Each motor of a drone floats on four rubber bushes. This part goes through a bush from below and ties the motor's plate to it, without metal touching the pod that holds the bush.

- Bush: 5.5 mm bore, 12.2 mm long when free, with a 9 mm flange at each end. It should be squeezed by about 0.4 mm in all.
- On top lies a 2 mm plate with a 3.2 mm hole. An M3 x 8 screw comes down through it.
- Below the bush, a fixed stop lies 1.9 mm from the squeezed rubber's face. Leave a gap to it.
- Load: 6.3 N of thrust upward and 4 N sideways, with vibration.
- It must be held from below while the screw is tightened.
- 72,000 a year.

At 72,000 a year a flanged post is a cold-heading job, and 6061 heads better in T4 than in the harder T6. Drilling and tapping follow.

The shank is 5.5 mm, to fill the bush, and 11.8 mm long. The plate therefore stops on metal with the rubber squeezed by exactly 0.4 mm, however hard the screw is turned. The flange is 9 mm wide to cover the rubber's own flange. At 1.2 mm high it leaves 0.7 mm to the stop below.

The M3 thread is 7 mm deep, for the 6 mm of screw that comes through the plate. A 2.5 mm hexagon socket, 2.2 mm deep from the flange's face, takes a key while the screw is tightened. About 2 mm of solid metal remains between socket and drill point.

The model, in build123d:

```python
"""Damper sleeve, drawn upside down: the flange meets the rubber at z = 0, and the shank points to -z."""

from collections import namedtuple
from build123d import *

PITCH = {2.5: 0.45, 3: 0.5, 4: 0.7}
TUBE_Z = 20
POD_Z = 10
DAMPER_GAP = 0.9
DAMPER_SLEEVE = (5.5, TUBE_Z - POD_Z + 2 * DAMPER_GAP)  # shank and its length
PIN_HEAD, PIN_KEY, PIN_THREAD = (9, 1.2), (2.5, 2.2), 7  # flange, hexagon socket and depth of the M3 thread
Hole = namedtuple("Hole", "at along d depth kind blind", defaults=("drill", False))
Z = Vector(0, 0, 1)


def level(z):
    return Plane.XY.offset(z)


def outline(*corners, on=Plane.XY):
    """A polygon from corners (u, v) or (u, v, radius)."""
    points = [c[:2] for c in corners]
    if sum(a[0] * b[1] - a[1] * b[0] for a, b in zip(points, points[1:] + points[:1])) < 0:
        points.reverse()
    with BuildSketch() as sketch:
        Polygon(*points, align=None)
        for u, v, radius in (c for c in corners if len(c) == 3):
            fillet(sketch.vertices().sort_by_distance((u, v, 0))[0], radius)
    return on * sketch.sketch


def revolved(*corners):
    """A solid about z from corners (r, z) or (r, z, radius)."""
    with BuildPart() as part:
        revolve(outline(*corners, on=Plane.XZ), Axis.Z)
    return part.part


def pilot(hole):
    """Diameter and depth of the drill that goes before a tap."""
    return hole.d - PITCH[hole.d], hole.depth + 2 * PITCH[hole.d]


def bores(holes):
    """What the drills and taps take away."""
    solids = []
    for hole in holes:
        corners = [(0, 0), (hole.d / 2, 0), (hole.d / 2, hole.depth), (0, hole.depth)]
        if hole.blind:
            d, depth = pilot(hole)
            corners[3:] = [(d / 2, hole.depth), (d / 2, depth), (0, depth + 0.3 * d)]
        solids.append(Plane(hole.at, z_dir=hole.along) * revolved(*corners))
    return solids


def pin_thread(length):
    return [Hole((0, 0, -length), Z, 3, PIN_THREAD, "tap", True)]


def flanged_profile(d, length):
    r, (wide, high) = d / 2, PIN_HEAD
    return [(0, high), (wide / 2 - 0.3, high), (wide / 2, high - 0.3), (wide / 2, 0), (r, 0), (r, 0.2 - length), (r - 0.2, -length), (0, -length)]


def flanged_pin(d, length):
    """A plain shank on a flange with a hexagon socket; its far end takes a screw."""
    with BuildPart() as part:
        add(revolved(*flanged_profile(d, length)))
        with BuildSketch(level(PIN_HEAD[1])):
            RegularPolygon(PIN_KEY[0] / 2, 6, major_radius=False)
        extrude(amount=-PIN_KEY[1], mode=Mode.SUBTRACT)
        add(bores(pin_thread(length)), mode=Mode.SUBTRACT)
    return part.part


result = flanged_pin(*DAMPER_SLEEVE)
```
